Design the hatch cover on a robot's forearm. Behind it lie the motor plugs of the wrist; through it pass an air outlet and a signal socket. Datum: the middle of the hatch, y along the arm toward the wrist.

- Seat: a flat machined land 104 mm square with 10 mm corners, round an 80 mm square window.
- Eight M4 threads at (±46, ±26) and (±26, ±46).
- A soft silicone gasket lies between, squeezed evenly to 1.2 mm.
- Socket at (0, 8) and air outlet at (0, −24): M10 × 1 bodies with a 14 mm shoulder and its own sealing ring inside, and a nut 13 mm across flats outside. Their threads reach 9 mm from the shoulder.
- IP65, sprayed down, opened for service.
- 1,200 a year.

This is a flat plate with ten round holes, so it is laser cut from 5052 sheet, deburred and coated. No tool is needed, and the alloy stands the spray.

It covers the whole land, 104 mm square with the same 10 mm corners, so no ledge is left to hold water. The sheet is 3 mm thick, because it has to press the gasket between screws that stand up to 52 mm apart. The soft gasket helps it there. At 3 mm the two bodies still show 6 mm of thread outside, enough for their nuts.

The screw holes are 4.5 mm for M4. The two bodies get 10.3 mm holes, so they drop in without being forced and their shoulders still cover the edge by almost 2 mm all round. Between the two shoulders 18 mm of plain sheet remains.

The model, in build123d:

```python
"""Forearm cover. The middle of the hatch lies at y = 278 (HATCH_Z), not at the origin; z = 0 is the gasket's side, and +z looks out."""

from build123d import *

def both_x(spots):
    return [(side * x, y) for x, y in spots for side in (1, -1)]


def both_y(spots):
    return [(x, side * y) for x, y in spots for side in (1, -1)]


CLEAR = {3: 3.4, 4: 4.5, 5: 5.5, 6: 6.6, 8: 9, 12: 13.5}
HATCH_Z = 278
HATCH_SIZE = (104, 104)
HATCH_T = 3
HATCH_SPOTS = both_x([(x, HATCH_Z + z) for x, z in both_y([(46, 26), (26, 46)])])
TOOL_SOCKET_SPOT, TOOL_AIR_SPOT = (0, HATCH_Z + 8), (0, HATCH_Z - 24)


def oblong(size, r, centre=(0, 0), grow=0):
    with BuildSketch() as sketch:
        with Locations(centre):
            RectangleRounded(size[0] + 2 * grow, size[1] + 2 * grow, r + grow)
    return sketch.sketch


def discs(spots, d):
    with BuildSketch() as sketch:
        with Locations(*spots):
            Circle(d / 2)
    return sketch.sketch


def pad(sketch, low, high, at=Plane.XY, mode=Mode.ADD):
    """Extrudes a sketch between two heights over a plane."""
    extrude(at.offset(low) * sketch, amount=high - low, dir=at.z_dir, mode=mode)


with BuildPart() as cover:
    pad(oblong(HATCH_SIZE, 10, (0, HATCH_Z)), 0, HATCH_T)
    pad(discs(HATCH_SPOTS, CLEAR[4]), 0, HATCH_T, mode=Mode.SUBTRACT)
    pad(discs([TOOL_SOCKET_SPOT, TOOL_AIR_SPOT], 10.3), 0, HATCH_T, mode=Mode.SUBTRACT)

result = cover.part
```
